A soft tray, 2 mm thick, lines the bottom of a litter drum. This piece holds its edge to the drum as it turns upside down, and keeps litter from creeping behind it. The owner removes both by hand through a 254 mm round opening.

Datum: the drum's centre, y along its axis, z up. The tray lies against the drum's inside, radius 238 at the middle, 226 at y = ±122, end walls at ±211. Its edge is at z = −148, an oval about 373 × 422. It has 5.3 mm upright holes that cross its wall at z = −157, on both sides at y = ±30, ±90, ±145, ±183 and ±202. Tabs rise from the edge: 16 wide at both sides (y = 0), 8 wide at both ends (x = ±46).

The drum has ledges with undersides at z = −145.5: at the ends at x = ±60, and along the sides from y = ±11 to ±61, where the undersides run out into the wall.

Cat and litter put 140 N on the tray. Yearly need: 100,000.

The rim must be stiff enough to keep a soft edge in place, yet pass a hole much smaller than itself. So it is an open ring: a split of 1.2 to 1.6 mm in the right side lets it wind out through the opening, pulled by a small fin beside the split. PP bends that far and resists urine.

The band is 2.4 mm thick. It reaches 18 mm below the tray's edge and 2.4 mm above, where a flange covers the edge out to the drum and slips under the ledges. A bead squeezes the tray by 0.4 mm, a fifth of its thickness, against litter. Twenty studs, 4.9 mm across where they cross the tray's wall, button into the tray's holes, so the edge cannot pull out upside down. Notches let the tabs through.

The thin band is the price of getting it out. Whether it bears its share of 140 N for years without creeping has to be proved on a sample.

The model, in CadQuery:

```python
"""Tray rim."""

import math
import cadquery as cq

DRAFT = 1
FINE = 0.6
GLOBE_R, GLOBE_WALL, HUB_FLAT = 241, 2.8, 60
SKIN = [(640, 11), (250, 24), (63, 87)]  # arcs from the waist to the end wall: radius, and the slope at which each ends
BIN_R = 144
TRAY_Z = -148
TRAY_T = 2
RIM_DROP = 18
RIM_T = 2.4
RIM_BITE, RIM_BEAD = 0.45, 2.5  # the bead squeezes the tray's edge by a fifth
TRAY_IN = GLOBE_WALL
STUDS, STUD_D, STUD_Z = (30, 90, 145, 183, 202), 5, -157  # studs of the rim that button the tray's edge, by their distance from the waist
RIM_SPLIT, RIM_GAP = -45, 1.2  # the rim is an open ring: pulled by its fin, it winds out through the entry
TAB_W = 16
TAB_H = 6.4
END_TAB_X = 46
END_TAB_W = 8
UP = (0, 0, 1)
DOWN = (0, 0, -1)
RIGHT = (1, 0, 0)
SIDES = (-1, 1)


def sin(a):
    return math.sin(math.radians(a))


def cos(a):
    return math.cos(math.radians(a))


def tan(a):
    return math.tan(math.radians(a))


def post(at, way, d, length, draft=FINE):
    """A round boss or core pin, d across at its start, that narrows along way."""
    return cq.Solid.makeCone(d / 2, d / 2 - length * tan(draft), length, cq.Vector(*at), cq.Vector(*way))


def block(xs, ys, zs, way=UP, draft=FINE):
    """A rib, pad or pocket between the given limits that narrows along way, up or down."""
    origin = (sum(xs) / 2, sum(ys) / 2, min(zs) if way == UP else max(zs))
    w, h, length = (abs(b - a) for a, b in (xs, ys, zs))
    return cq.Workplane(cq.Plane(origin, RIGHT, way)).rect(w, h).extrude(length, taper=draft)


def box(xs, ys, zs):
    spans = (xs, ys, zs)
    return cq.Workplane(origin=tuple(min(s) for s in spans)).box(*(abs(b - a) for a, b in spans), centered=False)


MERIDIAN = cq.Plane((0, 0, 0), DOWN, RIGHT)  # its x is the radius, its y is Y


def skin_arcs():
    r, y, start = GLOBE_R, 0, 0
    for radius, end in SKIN:
        centre = (r - radius * cos(start), y - radius * sin(start))
        yield centre, radius, start, end
        r, y, start = centre[0] + radius * cos(end), centre[1] + radius * sin(end), end


def skin(slope, inset=0):
    """(radius, y) of the point where the skin has that slope."""
    (r, y), radius = next((c, radius) for c, radius, start, end in skin_arcs() if slope <= end)
    return r + (radius - inset) * cos(slope), y + (radius - inset) * sin(slope)


def skin_r(y, inset=0):
    return next(c[0] + math.sqrt((radius - inset) ** 2 - (y - c[1]) ** 2) for c, radius, start, end in skin_arcs() if y <= skin(end, inset)[1])


def end_wall(r, inset=0):
    """Distance from the waist to the shallow cone that closes each end."""
    r0, y0 = skin(SKIN[-1][1], inset)
    return y0 + (r0 - max(r, HUB_FLAT)) / tan(SKIN[-1][1])


def barrel(inset=0):
    """The globe's outer form, or a form parallel to it."""

    def low(slope):
        r, y = skin(slope, inset)
        return r, -y

    flat = end_wall(0, inset)
    bends = [(start, end) for centre, radius, start, end in skin_arcs()][1:]
    profile = cq.Workplane(MERIDIAN).moveTo(0, -flat).lineTo(HUB_FLAT, -flat).lineTo(*low(SKIN[-1][1]))
    for start, end in reversed(bends):
        profile = profile.threePointArc(low((start + end) / 2), low(start))
    profile = profile.threePointArc(skin(0, inset), skin(SKIN[0][1], inset))
    for start, end in bends:
        profile = profile.threePointArc(skin((start + end) / 2, inset), skin(end, inset))
    return profile.lineTo(HUB_FLAT, flat).lineTo(0, flat).close().revolve(360, (0, 0, 0), (0, 1, 0))


def studs(d, draft):
    """Upright pins through the tray's wall, all round its edge."""
    spots = [(math.sqrt(skin_r(y, TRAY_IN + TRAY_T / 2) ** 2 - STUD_Z**2), y) for y in STUDS]
    pins = [post((s * x, t * y, TRAY_Z), DOWN, d, RIM_DROP, draft) for x, y in spots for s in SIDES for t in SIDES]
    return cq.Workplane(obj=cq.Compound.makeCompound(pins))


def side_tabs(w, low, high):
    return [box((s * BIN_R, s * GLOBE_R), (-w / 2, w / 2), (TRAY_Z + low, TRAY_Z + high)) for s in SIDES]


def end_tabs(more, low=0):
    w = END_TAB_W / 2 + more
    return [block((s * END_TAB_X - w, s * END_TAB_X + w), (t * 190, t * GLOBE_R), (TRAY_Z + low, TRAY_Z + TAB_H), UP, DRAFT) for s in SIDES for t in SIDES]


RIM_IN = TRAY_IN + TRAY_T + 0.05


def rim_split():
    return block((BIN_R, GLOBE_R), (RIM_SPLIT - RIM_GAP / 2 - 0.2, RIM_SPLIT + RIM_GAP / 2 + 0.2), (TRAY_Z - RIM_DROP, TRAY_Z + RIM_T), DOWN)


reach = (-GLOBE_R, GLOBE_R)
rim = barrel(GLOBE_WALL + 0.3).intersect(box(reach, reach, (TRAY_Z, TRAY_Z + RIM_T)))
rim = rim.union(barrel(RIM_IN - RIM_BITE).intersect(box(reach, reach, (TRAY_Z - RIM_BEAD, TRAY_Z))))
for tab in side_tabs(TAB_W + 1, -RIM_BEAD, TAB_H) + end_tabs(0.5, -RIM_BEAD):
    rim = rim.cut(tab)
rim = rim.union(barrel(RIM_IN).intersect(box(reach, reach, (TRAY_Z - RIM_DROP, TRAY_Z + RIM_T))))
rim = rim.union(studs(STUD_D + 0.1, FINE).intersect(barrel(GLOBE_WALL + 0.3)))
rim = rim.cut(barrel(RIM_IN + RIM_T)).cut(rim_split())
foot = math.sqrt(skin_r(-RIM_SPLIT, RIM_IN + RIM_T) ** 2 - (TRAY_Z - RIM_DROP + 2) ** 2)
fin = block((foot, GLOBE_R), (RIM_SPLIT - 5.2, RIM_SPLIT - 3), (TRAY_Z - RIM_DROP + 1, TRAY_Z + RIM_T - 0.5))
rim = rim.union(fin.intersect(barrel(RIM_IN + 1)))

result = rim
```
